Needed 200,000 times a year: the lid under a small servo, which closes a 28 x 13 mm frame at height 6.5 mm above the base, backs the parts inside and keeps a tug on the lead off the solder joints. Heights are from the base, which is the plane of the screw heads' ends, 0.3 mm below the lid's underside, and x from the body's centre: the motor, 12 mm across and 10 mm over its flats, ends at 1.8 and x −6.5 with a 4.5 mm tail bearing 0.5 mm longer; a 9 mm square sensor has its back at 12.6 and x 7, with solder tags in the middle near x 3.3; and a flat lead of five 0.8 mm cores leaves at x 14, just under the seam. Four 1.4 mm screws with heads 2.7 mm across and 1.16 mm high enter from below at x ±12.4, y ±4.9, and dust should stay out. For tongues, the frame's 1.05 mm wall has rebates on its inner side, 0.65 mm deep and 0.55 mm into the wall: 20.2 mm long in the middle of both sides, and 5.2 mm long in the middle of the end at x −14.

The lid has to back two parts at very different heights, which a moulding does in one piece of ABS.

Under the motor, a ring surrounds the tail bearing. The pocket inside it ends 0.05 mm below the bearing's housing, so at the sizes drawn the motor can drop no further than that. This gap is too small: with lid, frame and motor each 0.05 mm off the wrong way, the housing meets the pocket's floor 0.15 − 0.05 = 0.10 mm before the seam closes, and the lid must bend or stay open. The pocket's floor must go down by 0.10 mm, from 1.25 to 1.15, which leaves 1.15 − 0.3 = 0.85 mm of plastic under it. The motor then has 0.15 mm to drop, and 0.30 mm with all three off the other way; ribs in the frame and hot melt hold it up as well. Two blades reach up to the sensor at y ±3.6, clear of its tags. Each ends in a narrow ridge that is crushed by 0.04 mm at the sizes drawn, and a rib ties each blade to the side wall. The crush takes up only part of the scatter in height: with lid, frame and sensor each 0.05 mm off the wrong way, the sensor has 0.15 − 0.04 = 0.11 mm to drop before the blades stop it. Ribs in the frame and a spot of hot melt hold it up; the blades are its backstop.

The lead's notch is 4.2 mm wide and 0.8 mm deep, as deep as a core. A round rib 0.15 mm high across its floor pinches the cores against the frame and takes the tug.

Tongues along both sides and at the end away from the lead locate the lid and cover the seam against coarse dust. Corner notches take the screw heads, which stand 0.3 mm proud of the lid's underside.

The part in FreeCAD (millimetres):

```python
"""Bottom cover. z = 0 is at the ends of the screw heads; BASE_Z is the lid's underside."""

import FreeCAD as App
import Part
from FreeCAD import Vector
from math import asin, cos, degrees, radians, sin, tan

LENGTH, WIDTH, CORNER_R = 28, 13, 0.7
WALL = 1.05
DRAFT = 0.5
BASE_Z = 0.3
LOWER_SEAM = 6.5
BASE_EDGE_R = 0.3
TONGUE_T = 0.45
TONGUE_H = 0.5
TONGUE_TAPER = 5
LONG_TONGUE, END_TONGUE = 20, 5
POST_R, POST_BLEND, INSIDE_R = 1.7, 0.4, 0.3
SCREW_X, SCREW_Y = 12.4, 4.9
SCREW_HEAD_H = 1.16
SCREW_CLEAR = 1.6
NOTCH_R = 1.55
PINION_3_TEETH, OUTPUT_WHEEL_TEETH, OUTPUT_MODULE = 9, 26, 0.4
MIDDLE_X = 0
OUTPUT_X = MIDDLE_X + OUTPUT_MODULE * (PINION_3_TEETH + OUTPUT_WHEEL_TEETH) / 2
MOTOR_X = MIDDLE_X - 6.5
DECK_UNDER = 16.8
LEAD_IN = 0.15
MOTOR_D = 12
MOTOR_FLATS = 10
MOTOR_L = 15
MOTOR_TAIL_D = 4.5
RIB_CRUSH = 0.08
MOTOR_PLAY = 0.15
POT_H = 4.2
RIB_RAMP = 1
PROP_Y, PROP_L, PROP_RIDGE, PROP_TIE_T = 3.6, 2.8, 0.3, 0.6
FLOOR_Z, TAIL_FLOOR_Z, CORNER_PAD_R, CORNER_PAD_Z, SEAT_RING_D = BASE_Z + WALL, 1.25, 2.4, 2.05, 6.6
CORE_D = 0.8
CORES = 5
NOTCH_PLAY, CLAMP_H, CLAMP_W = 0.2, 0.15, 0.6
CORNERS = [(1, 1), (-1, 1), (-1, -1), (1, -1)]  # counterclockwise
SCREW_PLACES = [(i * SCREW_X, j * SCREW_Y) for i, j in CORNERS]
ROOM_L, ROOM_W = LENGTH - 2 * WALL, WIDTH - 2 * WALL
MOTOR_END = DECK_UNDER - MOTOR_L
Z_AXIS = Vector(0, 0, 1)


def lean(height, angle=DRAFT):
    return height * tan(radians(angle))


def polar(centre, r, angle):
    return centre + Vector(r * cos(radians(angle)), r * sin(radians(angle)), 0)


def arc(centre, r, start, end):
    return Part.Arc(*[polar(centre, r, a) for a in (start, (start + end) / 2, end)])


def joined(corners):
    """A closed wire through the arcs of each corner, with straight lines between the corners."""
    edges = []
    for k, arcs in enumerate(corners):
        following = corners[(k + 1) % len(corners)]
        edges += [a.toShape() for a in arcs]
        edges.append(Part.LineSegment(arcs[-1].EndPoint, following[0].StartPoint).toShape())
    return Part.Wire(edges)


def rounded_rectangle(length, width, r, centre):
    corners = []
    for k, (i, j) in enumerate(CORNERS):
        middle = centre + Vector(i * (length / 2 - r), j * (width / 2 - r), 0)
        corners.append([arc(middle, r, 90 * k, 90 * k + 90)])
    return joined(corners)


def room_outline(z, inset=0.0):
    """The inside of the case, with a screw post in each corner."""
    reach = POST_R + POST_BLEND
    skew = degrees(asin((ROOM_L / 2 - POST_BLEND - SCREW_X) / reach))
    corners = []
    for k, (x, y) in enumerate(SCREW_PLACES):
        turn, post = 90 * k, Vector(x, y, z)
        first, last = turn - 90 + skew, turn - 180 - skew
        corners.append([
            arc(polar(post, reach, first), POST_BLEND - inset, turn, turn + 90 + skew),
            arc(post, POST_R + inset, first, last),
            arc(polar(post, reach, last), POST_BLEND - inset, turn - skew, turn + 90),
        ])
    return joined(corners)


def edges_at(shape, z):
    return [e for e in shape.Edges if abs(e.CenterOfMass.z - z) < 1e-4]


def drafted_box(length, width, height, base, angle=DRAFT):
    """A box centred on base, length by width there, that narrows upward by the draft."""
    x, y, inset = length / 2, width / 2, lean(height, angle)
    box = Part.makeWedge(-x, 0, -y, -y + inset, -x + inset, x, height, y, y - inset, x - inset)
    box.rotate(Vector(0, 0, 0), Vector(1, 0, 0), 90)
    return box.translated(base)


def gusset(thick, reach, top_reach, foot_z, knee_z, top_z):
    """A drafted rib along +x from the z axis. It joins a wall at reach up to knee_z, and slopes back from there."""
    sections = []
    for z, length in ((foot_z, reach), (knee_z, reach), (top_z, top_reach)):
        y = thick / 2 + lean(top_z - z)
        points = [Vector(0, -y, z), Vector(length, -y, z), Vector(length, y, z), Vector(0, y, z)]
        sections.append(Part.makePolygon(points + points[:1]))
    return Part.makeLoft(sections, True, True)


def cover_room():
    depth, seat_z = LOWER_SEAM - FLOOR_Z, MOTOR_END - MOTOR_PLAY
    room = Part.makeLoft([room_outline(FLOOR_Z, lean(depth)), room_outline(LOWER_SEAM)], True, True)
    room = room.makeFillet(INSIDE_R, edges_at(room, FLOOR_Z))

    for x, y in SCREW_PLACES:  # keeps the wall over the notches
        pad = Part.makeCone(CORNER_PAD_R + CORNER_PAD_Z - FLOOR_Z, CORNER_PAD_R, CORNER_PAD_Z - FLOOR_Z)
        pad.Placement = App.Placement(Vector(x, y, FLOOR_Z), App.Rotation(Z_AXIS, 0 if x > 0 else 180))
        room = room.cut(pad)

    motor_h = LOWER_SEAM - seat_z
    inset = lean(motor_h)
    seat = Vector(MOTOR_X, 0, seat_z)
    motor_r = MOTOR_D / 2 + MOTOR_PLAY
    motor = Part.makeCone(motor_r - inset, motor_r, motor_h, seat)
    flats = drafted_box(2 * MOTOR_D, MOTOR_FLATS + 2 * MOTOR_PLAY - 2 * inset, motor_h, seat, -DRAFT)
    room = room.fuse(motor.common(flats)).removeSplitter()

    # a ring round the motor's tail bearing; the floor of the pocket in it backs the motor
    ring = Part.makeCone(SEAT_RING_D / 2 + LEAD_IN, SEAT_RING_D / 2, seat_z - FLOOR_Z, Vector(MOTOR_X, 0, FLOOR_Z))
    room = room.cut(ring)
    r = MOTOR_TAIL_D / 2 + MOTOR_PLAY
    section = [(0, seat_z), (r + LEAD_IN, seat_z), (r, seat_z - LEAD_IN), (r, TAIL_FLOOR_Z), (0, TAIL_FLOOR_Z), (0, seat_z)]
    profile = Part.Face(Part.makePolygon([Vector(MOTOR_X + u, 0, z) for u, z in section]))
    pocket = profile.revolve(Vector(MOTOR_X, 0, 0), Z_AXIS, 360)
    return room.fuse(pocket).removeSplitter()


def pot_prop():
    """A blade, tied to the side wall along +x. Its ridge is crushed a little on the potentiometer's back."""
    top, ridge_h = DECK_UNDER - POT_H + RIB_CRUSH / 2, (WALL - PROP_RIDGE) / 2
    side = lean(top - FLOOR_Z)
    prop = drafted_box(WALL + 2 * side, PROP_L + 2 * side, top - FLOOR_Z, Vector(0, 0, FLOOR_Z))
    prop = prop.makeChamfer(ridge_h, edges_at(prop, top))
    tie = gusset(PROP_TIE_T, ROOM_W / 2 - PROP_Y, PROP_RIDGE, FLOOR_Z, LOWER_SEAM, top - RIB_RAMP)
    return prop.fuse(tie).removeSplitter()


def tongues():
    """Tongues that locate a seam. They spare the lead."""
    shapes = []
    for side in (-1, 1):
        base = Vector(0, side * (ROOM_W + TONGUE_T) / 2, LOWER_SEAM)
        shapes.append(drafted_box(LONG_TONGUE, TONGUE_T, TONGUE_H, base, TONGUE_TAPER))
    base = Vector(-(ROOM_L + TONGUE_T) / 2, 0, LOWER_SEAM)
    shapes.append(drafted_box(TONGUE_T, END_TONGUE, TONGUE_H, base, TONGUE_TAPER))
    return shapes


def lead_notch():
    """As deep as a core is thick. A round rib across its floor squeezes the lead against the frame, and takes a pull."""
    width, rib_x, floor = CORES * CORE_D + NOTCH_PLAY, (LENGTH - WALL) / 2, LOWER_SEAM - CORE_D
    notch = Part.makeBox(2 * WALL, width, CORE_D, Vector(LENGTH / 2 - 2 * WALL, -width / 2, floor))
    start = Vector(rib_x - CLAMP_W / 2, -width, floor)
    crest = Vector(rib_x, -width, floor + CLAMP_H)
    end = Vector(rib_x + CLAMP_W / 2, -width, floor)
    outline = Part.Wire([Part.Arc(start, crest, end).toShape(), Part.LineSegment(end, start).toShape()])
    rib = Part.Face(outline).extrude(Vector(0, 2 * width, 0))
    return notch.cut(rib)


inset = lean(LOWER_SEAM - BASE_Z)
cover = Part.makeLoft([
    rounded_rectangle(LENGTH - 2 * inset, WIDTH - 2 * inset, CORNER_R - inset, Vector(0, 0, BASE_Z)),
    rounded_rectangle(LENGTH, WIDTH, CORNER_R, Vector(0, 0, LOWER_SEAM)),
], True, True)
cover = cover.makeFillet(BASE_EDGE_R, edges_at(cover, BASE_Z))

# A notch for each screw head
for i, j in CORNERS:
    centre = Vector(i * (SCREW_X + NOTCH_R), j * (SCREW_Y + NOTCH_R), BASE_Z)
    outline = rounded_rectangle(4 * NOTCH_R, 4 * NOTCH_R, NOTCH_R, centre)
    cover = cover.cut(Part.Face(outline).extrude(Vector(0, 0, SCREW_HEAD_H - BASE_Z)))

cover = cover.cut(cover_room())
for side in (-1, 1):
    prop = pot_prop()
    place = App.Placement(Vector(OUTPUT_X, side * PROP_Y, 0), App.Rotation(Z_AXIS, side * 90))
    cover = cover.fuse(prop.transformed(place.toMatrix()))
cover = cover.multiFuse(tongues()).removeSplitter()
cover = cover.cut(lead_notch())
for x, y in SCREW_PLACES:
    cover = cover.cut(Part.makeCylinder(SCREW_CLEAR / 2, LOWER_SEAM, Vector(x, y, 0)))

result = cover.removeSplitter()
Part.show(result)
```
